At the end of each rotor arm a drone shows a red position light. The white lamp behind it is sealed by itself; it measures 24 mm across, 26 mm high and 5.5 mm deep, and sits in the middle of a flat upright seat, 32 × 56 mm with 6 mm corners. M3 threads lie 21 mm above and below the middle. What is needed is the coloured cover that protects the lamp from knocks, branches and the wash hose, 40,000 a year.

The cover has to pass light and take knocks, so it is moulded in red polycarbonate, and the colour needs no second step. It follows the seat's outline, stands 12 mm deep and has a 2 mm wall, which leaves 4.5 mm in front of the lamp. The lamp is sealed already, so the rim lies plainly on the seat without a gasket.

Two posts take the M3 × 6 screws. Their heads seat 9.5 mm below the front, out of the way of branches, on a 2.5 mm floor; 3.5 mm of thread is left for the seat. The posts stand about 2 mm clear of the lamp.

The sides lean by 4° and the front edge is rounded by 4 mm. The posts are rooted 10.1 mm above the seat, 0.1 mm into the front wall, where they stay just under 0.1 mm within the skin. Rooted at 10.5 mm, each would poke 0.2 mm out through that rounding and leave a ledge 3 mm long at the cap's upper and lower ends. Everything draws along one line, so the mould has no slides. Some spray solvents can craze polycarbonate, which has to be tested.

CAD program (CadQuery, mm):

```python
"""Lamp cap. The red lens of the position lamp; z points out of the arm's end."""

from math import radians, tan
import cadquery as cq

LAMP_W = 32
LAMP_H = 56
LAMP_SCREWS = (-21, 21)


def pad(length, width, r, height, draft, edge):
    """A rounded rectangle extruded from z = 0; it narrows by the draft, and its far edge is rounded."""
    outline = cq.Sketch().rect(length, width).vertices().fillet(r)
    return (
        cq.Workplane("XY")
        .placeSketch(outline)
        .extrude(height, taper=draft)
        .faces(">Z")
        .edges()
        .fillet(edge)
    )


def peg(y, z, length, d, draft):
    """A round boss or core of diameter d at its root, pointing down from z."""
    tip = d / 2 - length * tan(radians(draft))
    return cq.Workplane(obj=cq.Solid.makeCone(d / 2, tip, length, cq.Vector(0, y, z), cq.Vector(0, 0, -1)))


part = pad(LAMP_W, LAMP_H, 6, 12, 4, edge=4).cut(pad(LAMP_W - 4, LAMP_H - 4, 4, 10, 4, edge=2))

for y in LAMP_SCREWS:
    part = part.union(peg(y, 10.1, 10.1, 11.5, 1))  # rooted just inside the front wall, clear of its rounded edge
    part = part.cut(peg(y, 12, 9.5, 6.6, 1))
    part = part.cut(cq.Workplane("XY").center(0, y).circle(3.4 / 2).extrude(3))

result = part
```
